The round door of a hot pressure vessel is hollow, and cooling water flows through it. Inlet and outlet are only 70 mm apart, near the rim. The water must be made to go all the way round the central hub.

Datum: the door's axis, and the front plane of its flange; distances run forward from that plane.
- Back wall: a ball surface of 678 mm radius, its crown 86 mm forward; 8 mm of 304, open to welding before the front goes on. From 335 mm outward the flange's front plane closes the back.
- Front wall: inner ball surface of 580.6 mm radius, its centre 451.6 mm behind the plane, out to 287 mm from the axis. From there a flat ring, its inner face 45 mm forward.
- Hub radius 50 mm; rim wall 357 mm inner radius.
- Both ports lie 333 mm from the axis.
- About 10 l/min of water at up to 3 bar. At most 5 % of the passage may stay open.
- 20 a year.

Left alone, the water would take the 70 mm short cut and most of the door would run hot. A flat plate set on a radius midway between the ports closes that way and leaves only the long one.

It is 4 mm 304, the same steel as the back wall, so it is welded there without trouble and does not rust in the water. Both faces see nearly the same pressure, so it needs no ribs. Laser cutting gives the curved outline directly.

The rear edge follows the back wall, where it is welded, and ends flush on the flange's plane. The other edges stay 1 mm off hub, front wall and rim, because the front is closed over the plate and nobody can fit it there. Where the ball surface meets the flat ring, the plate has a step 8.5 mm high, and this lies 286 mm from the axis. At 287 mm it would touch the ring's bore with no gap, and the ring could jam on it. The plate reaches from 51 to 356 mm from the axis and is about 42 mm high at the hub. The gaps leave under 4 % of the passage open.

The model, in FreeCAD:

```python
"""Door baffle. Stands between inlet and outlet, so that the water goes round the hub.

The door's axis is Y, and the flange's front plane is y = 0; forward is -Y. The plate lies along +X.
"""

import FreeCAD as App
import Part
from FreeCAD import Vector

BORE_R, WALL, WATER_GAP, JACKET_WALL = 335, 8, 20, 4
SHELL_R = BORE_R + WALL
JACKET_BORE_R = SHELL_R + WATER_GAP
JACKET_R = JACKET_BORE_R + JACKET_WALL
CROWN_R = 670
BAFFLE_THICK = 4
DOOR_FACE_Y = -60
FACE_RING_THICK, BAND_WALL, DOME_WALL = 15, 10, 6  # the door's jacket bears 3 bar of water
DOME_R, DOME_RISE = 287, 75
DOME_CROWN = (DOME_R ** 2 + DOME_RISE ** 2) / (2 * DOME_RISE)
DOME_Y, DOOR_HEAD_Y = DOOR_FACE_Y - DOME_RISE, -86  # outer apexes
HUB_D = 100

gap, hub = 1, HUB_D / 2 + 1
z = -BAFFLE_THICK / 2

dome = Part.makeCylinder(DOME_CROWN - DOME_WALL - gap, BAFFLE_THICK, Vector(0, DOME_Y + DOME_CROWN, z))
inner = Part.makeBox(DOME_R - gap - hub, -DOME_Y, BAFFLE_THICK, Vector(hub, DOME_Y, z))  # the flat ring's bore passes over it

band_depth = -DOOR_FACE_Y - FACE_RING_THICK - gap
band = Part.makeBox(JACKET_R - BAND_WALL - gap - hub, band_depth, BAFFLE_THICK, Vector(hub, -band_depth, z))

door_head = Part.makeCylinder(CROWN_R + WALL, BAFFLE_THICK, Vector(0, DOOR_HEAD_Y + CROWN_R + WALL, z))

result = inner.common(dome).fuse(band).cut(door_head).removeSplitter()
Part.show(result)
```
